An 18 g drone camera tilts on a motor at one side and on this part at the other, where it joins a fixed plastic arm, 2.5 mm thick with a 3 mm hole, to a 683 ball bearing (3 × 7 × 3 mm) in the camera. Measured inward from the arm's outer face, the camera's side begins at 3.3 mm, the bearing lies from 3.5 to 6.5 mm and there is room to 8 mm; a moving lead passes 2.8 mm outside the arm. Landings load it with up to 1.8 N across, it must come out for service, and the yearly need is 2,000.

A headed pin goes in from outside, through the arm and into the bearing. It is turned from 303 stainless, which cuts freely and does not rust in the bearing.

The shank is 2.98 mm, a sliding fit in both arm and bearing, and 6.5 mm long, so it ends flush with the bearing. The head is 5 mm across but only 0.6 mm high, which leaves 2.2 mm to the moving lead.

Between arm and camera there is 0.8 mm. A groove at 2.6 mm, 0.65 mm wide and 2.3 mm in diameter, takes a 0.6 mm DIN 6799 clip there. Head and clip hold the arm with 0.15 mm of play, and the pin is free once the clip is pulled.

The groove is the weakest section: 1.8 N × 2.4 mm / 1.19 mm³ is under 4 MPa. A 0.3 mm chamfer leads the end into the bearing.

CAD program (build123d, mm):

```python
"""Pivot pin."""

import math
from build123d import *

PIVOT_D = 3
PIVOT_HEAD_D = 5
PIVOT_HEAD_T = 0.6
PIVOT_L = 6.5
PIVOT_PLAY, PIVOT_CLIP_AT, PIVOT_GROOVE_D, PIVOT_GROOVE_W = 0.02, 2.6, 2.3, 0.65  # DIN 6799


def outline(corners, inset=0):
    """A face through corners (u, v, radius), drawn in by inset all round."""
    points = [Vector(u, v) for u, v, _ in corners]
    count = len(points)
    way = math.copysign(1, sum(a.cross(b).Z for a, b in zip(points, points[1:] + points[:1])))
    ends = []
    for k, (_, _, radius) in enumerate(corners):
        come, go = (points[k] - points[k - 1]).normalized(), (points[(k + 1) % count] - points[k]).normalized()
        turn = math.atan2(come.cross(go).Z, come.dot(go))
        left = Vector(-come.Y - go.Y, come.X + go.X).normalized()
        tip = points[k] + left * (way * inset / math.cos(turn / 2))
        radius = radius and max(radius - inset * way * math.copysign(1, turn), 0.2)
        reach, rise = radius * abs(math.tan(turn / 2)), radius * (1 / math.cos(turn / 2) - 1)
        ends.append((tip - come * reach, tip + left * math.copysign(rise, turn), tip + go * reach))
    edges = []
    for (start, middle, end), following in zip(ends, ends[1:] + ends[:1]):
        if (end - start).length > 1e-6:
            edges.append(Edge.make_three_point_arc(start, middle, end))
        if (following[0] - end).length > 1e-6:
            edges.append(Edge.make_line(end, following[0]))
    face = Face(Wire(edges))
    return face if face.normal_at().Z > 0 else -face


def section(*points):
    """A half section through (radius, height) or (radius, height, corner radius), to revolve about Z."""
    return Plane.XZ * outline([(*p, 0)[:3] for p in points])


r, groove, groove_end = (PIVOT_D - PIVOT_PLAY) / 2, PIVOT_GROOVE_D / 2, PIVOT_CLIP_AT + PIVOT_GROOVE_W
with BuildPart() as pivot:
    revolve(section((0, -PIVOT_HEAD_T), (PIVOT_HEAD_D / 2, -PIVOT_HEAD_T), (PIVOT_HEAD_D / 2, 0), (r, 0), (r, PIVOT_CLIP_AT), (groove, PIVOT_CLIP_AT),
                    (groove, groove_end), (r, groove_end), (r, PIVOT_L - 0.3), (r - 0.3, PIVOT_L), (0, PIVOT_L)))

result = pivot.part
```
